The shaft carries the outer rotor of a drone's direct-drive propeller motor. Heights are from the lower face of the lower bearing. Two 12 x 24 x 6 mm ball bearings sit at 0 to 6 and 21 to 27 mm. The rotor's aluminium lid has a 14 H7 bore from 29 to 36 mm and must stay tight when the motor is warm. From 36 mm upward the propeller hub has an 18 mm recess, 2.5 mm deep, to be centred by the shaft. Under the lower bearing there is room for a 1 mm shim and a standard 12 mm circlip. The propeller pulls upward with up to 150 N at 4,000 rpm; its torque goes from lid to hub by screws. Damp, chemical-laden air passes by. The yearly number is 1,200.

Everything that spins is centred by this shaft, so its journal and lid seat are ground in one holding after turning. Stainless 303 cuts well and resists the damp air.

The journal is 12.005 mm, lightly tight in the bearings. The lid's seat is ground to 14 u6, up to 14.044 mm, because aluminium grows more than steel as the motor warms. The step below that seat rests on the upper bearing's inner ring. Above it a head of 17.96 mm, 2 mm high, stops the lid and centres the hub.

Upward pull goes through a circlip in an 11.5 mm groove, 1.1 mm wide. Its shoulder has π/4 × (12² − 11.5²) = 9.2 mm², so 150 N makes 16 MPa. Two shallow run-outs, under the head and at the journal's upper end, let the grinding wheel reach the full length. Total length is 42.5 mm, and the finished shaft is passivated.

CAD program (build123d, mm):

```python
"""Motor shaft, head up; the lower face of the lower bearing is at z = 11."""

from build123d import *

BEARING_BORE = 12
CARRIER_TOP = 38
BOSS_TOP = 47
SHAFT_SEAT, SHAFT_HEAD, SHAFT_LOW, CLIP_Z = 14, 18, 6.5, 9
SHAFT_GRIP = 0.044  # 14 u6 in the bell's H7 bore, which stays tight when the motor is warm


def holes(drillings):
    return [h.solid() for h in drillings]


def spun(*points):
    """A face for revolving about Z, from (diameter, z) points."""
    return Face(Wire.make_polygon([(d / 2, 0, z) for d, z in points]))


def tube(d, wall, length, drillings=()):
    with BuildPart() as part:
        with BuildSketch():
            Circle(d / 2)
            Circle(d / 2 - wall, mode=Mode.SUBTRACT)
        extrude(amount=length)
        if drillings:
            add(holes(drillings), mode=Mode.SUBTRACT)
    return part.part


def ring(bore, outside, t):
    return tube(outside, (outside - bore) / 2, t)


JOURNAL, SHAFT_TOP, CLIP_GROOVE = BEARING_BORE + 0.005, BOSS_TOP + 2, (11.5, 1.1)  # DIN 471 groove for 12
SHAFT_PROFILE = [(JOURNAL - 1, SHAFT_LOW), (JOURNAL, SHAFT_LOW + 0.5), (JOURNAL, CARRIER_TOP), (SHAFT_SEAT - 0.5, CARRIER_TOP), (SHAFT_SEAT + SHAFT_GRIP, CARRIER_TOP + 1),
                 (SHAFT_SEAT + SHAFT_GRIP, BOSS_TOP), (SHAFT_HEAD - 0.04, BOSS_TOP), (SHAFT_HEAD - 0.04, SHAFT_TOP)]
SHAFT_GROOVES = [(CLIP_GROOVE[0], CLIP_Z + 1), (BEARING_BORE - 0.4, CARRIER_TOP), (SHAFT_SEAT - 0.4, BOSS_TOP)]  # the circlip's, and run-outs for the grinding wheel

with BuildPart() as part:
    revolve(spun((0, SHAFT_LOW), *SHAFT_PROFILE, (0, SHAFT_TOP)), Axis.Z)
    add([Pos(0, 0, z - CLIP_GROOVE[1]) * ring(d, SHAFT_HEAD, CLIP_GROOVE[1]) for d, z in SHAFT_GROOVES], mode=Mode.SUBTRACT)

result = part.part
```
